Each side of a pool cleaner needs a toothed pulley that passes up to 3.5 N m from the motor unit to a track, under water. The shaft gives 45 rpm, and the track's 18-tooth end wheels must turn at 40. The track is 24 mm wide and 3 mm thick, with round teeth of 2.5 mm radius at 10.47 mm pitch and 70 N of tension. Measure outward from the flange of the inner bush. That bush, 20 mm in bore, reaches back to -11.5; a like one runs from 29.5 to 41. The 8 mm shaft ends at -19 with a 4 by 16 mm cross pin at -27, and isn't exactly in line with the bushes. The motor box ends at -37.5, and the track runs from 3.5 to 27.5. None of the track's pull may reach the shaft. Yearly quantity: 10,000.

The speeds fix the teeth: 18 × 40 / 45 = 16, on a pitch radius of 26.7 mm. Acetal runs well in wet bushes and moulds with its teeth finished.

A 74 mm hub carries the toothed rim between two 19.8 mm journals, so the bushes take the track's pull. Even if one bush took 2 × 70 N alone, it would see 140 / (20 × 10) = 0.7 MPa. Flange and rim together are 29 mm wide, which leaves 0.5 mm of end play between the bushes.

The shaft floats in a 9 mm bore and only turns the hub. Its cross pin enters a 4.15 mm slot, open toward the motor box so that the pulley slides on. The slot's ends are shut, which ties its walls together. At 3.5 N m the pin presses on each side with about 280 N over 14 mm², or 20 MPa.

The hub is cored from the outer end and the rim is hollow, with four ribs between them, which keeps the walls of both journals under 3 mm. Three places stay thick enough to sink: the hub round the shaft's bore, up to 5.4 mm, where the pin needs its seat, the hub inside the rim, up to 4.3 mm, and the rim between its grooves, about 4.5 mm. The mould must hold its pressure until the gate has frozen, and the first pulleys must be measured over the teeth and cut open at the slot to look for voids.

The model, in FreeCAD:

```python
"""Drive pulley. z = 0 is the inner face of its flange, 0.3 mm outward of the brief's datum, the flange of the inner bush.

HUB_X, HUB_END, DRIVE_FLANGE_X, FRAME_BUSH_X and SHAFT_PINS are measured from the middle of the cleaner, where that datum lies at 179.
"""

import math
import FreeCAD as App
import Part
from FreeCAD import Vector

WALL = 3
PIN_DRAFT = 0.7
SLIP = 0.3  # play between mouldings
BELT_T = 3
GROOVE_R = 2.9
TRACK_BITE = 0.2  # the tensioned track presses so far on its wheels
END_TEETH, END_PITCH_R, DRIVE_TEETH = 18, 30, 16
DRIVE_PITCH_R = END_PITCH_R * DRIVE_TEETH / END_TEETH
HUB_D, HUB_X, HUB_END, DRIVE_FLANGE_X = 20, 146, 220, 179.3
PULLEY_BUSH = (20, 23, 11.5, 30, 1.5)  # bore, outside, length, flange and its thickness
FRAME_BUSH_X = 210
SHAFT_D = 8
SHAFT_PINS = (96, 152)
CROSS_PIN = (4, 20)
PULLEY_PIN_L = 16


def slope(degrees):
    return math.tan(math.radians(degrees))


def half_section(*points):
    """The section (r, z) of a round piece."""
    corners = [Vector(r, 0, z) for r, z in points]
    return Part.Face(Part.makePolygon(corners + corners[:1]))


def peg(d, start, end, draft=PIN_DRAFT):
    """A boss or core pin along z: d across at start, and narrower by its draft at end."""
    length = abs(end - start)
    tip = d / 2 - length * slope(draft)
    if end > start:
        return Part.makeCone(d / 2, tip, length, Vector(0, 0, start))
    return Part.makeCone(tip, d / 2, length, Vector(0, 0, end))


def rib(length, thickness, start, end, draft=PIN_DRAFT):
    """A drafted block along z, its root at start."""
    less = 2 * abs(end - start) * slope(draft)
    ends = [(length, thickness, start), (length - less, thickness - less, end)]
    wires = []
    for x, y, z in ends:
        corners = [Vector(a * x / 2, b * y / 2, z) for a, b in ((1, 1), (-1, 1), (-1, -1), (1, -1))]
        wires.append(Part.makePolygon(corners + corners[:1]))
    return Part.makeLoft(wires, True, True)


def polar(shape, radius, count):
    """Copies of a shape, evenly spaced on a circle around z."""
    moved = shape.translated(Vector(radius, 0, 0))
    return [moved.rotated(Vector(0, 0, 0), Vector(0, 0, 1), i * 360 / count) for i in range(count)]


def toothed_rim(teeth, pitch_r, start, end):
    rim = peg(2 * (pitch_r + TRACK_BITE) - BELT_T, start, end)
    return rim.cut(polar(peg(2 * GROOVE_R + 0.6, end, start), pitch_r - BELT_T / 2, teeth))


def pin_slot(mouth, pin, length):
    """The slot for a cross pin of that length that lies along x, at z = pin; it opens downward, its floor is round, and its shut ends tie its two walls together."""
    width, reach = CROSS_PIN[0] + 0.15, length / 2 + SLIP
    left, right = Vector(-reach, -width / 2, pin), Vector(-reach, width / 2, pin)
    arc = Part.Arc(left, Vector(-reach, 0, pin + width / 2), right).toShape()
    floor = Part.Face(Part.Wire([arc, Part.LineSegment(right, left).toShape()])).extrude(Vector(2 * reach, 0, 0))
    return rib(2 * reach, width, pin, mouth, -PIN_DRAFT).fuse(floor).removeSplitter()


inner, outer, top = HUB_X - DRIVE_FLANGE_X, HUB_END - DRIVE_FLANGE_X, FRAME_BUSH_X - PULLEY_BUSH[4] - 0.2 - DRIVE_FLANGE_X
pulley = Part.makeCylinder(DRIVE_PITCH_R + 1.5, WALL)
pulley = pulley.fuse(toothed_rim(DRIVE_TEETH, DRIVE_PITCH_R, WALL, top)).removeSplitter()
pulley = pulley.cut(peg(2 * DRIVE_PITCH_R - 12, top, WALL))
journal = HUB_D / 2 - 0.1
hub = half_section((0, inner), (journal - 0.6, inner), (journal - 0.3, inner + 0.6), (journal, 0), (journal + 1.4, WALL), (journal + 1, top), (journal, top), (journal - 0.14, outer - 0.6), (journal - 0.7, outer), (0, outer)).revolve(Vector(0, 0, 0), Vector(0, 0, 1), 360)
pulley = pulley.fuse(hub).removeSplitter()
pulley = pulley.fuse(polar(rib(12, 2.2, WALL, top - 4), 16, 4)).removeSplitter()
pulley = pulley.cut([peg(SHAFT_D + 1, inner, inner + 16), peg(HUB_D - 5, outer, inner + 19)])  # the shaft floats in the hub
pulley = pulley.cut(pin_slot(inner, SHAFT_PINS[1] + 0.5 - DRIVE_FLANGE_X, PULLEY_PIN_L))

result = pulley.removeSplitter()
Part.show(result)
```
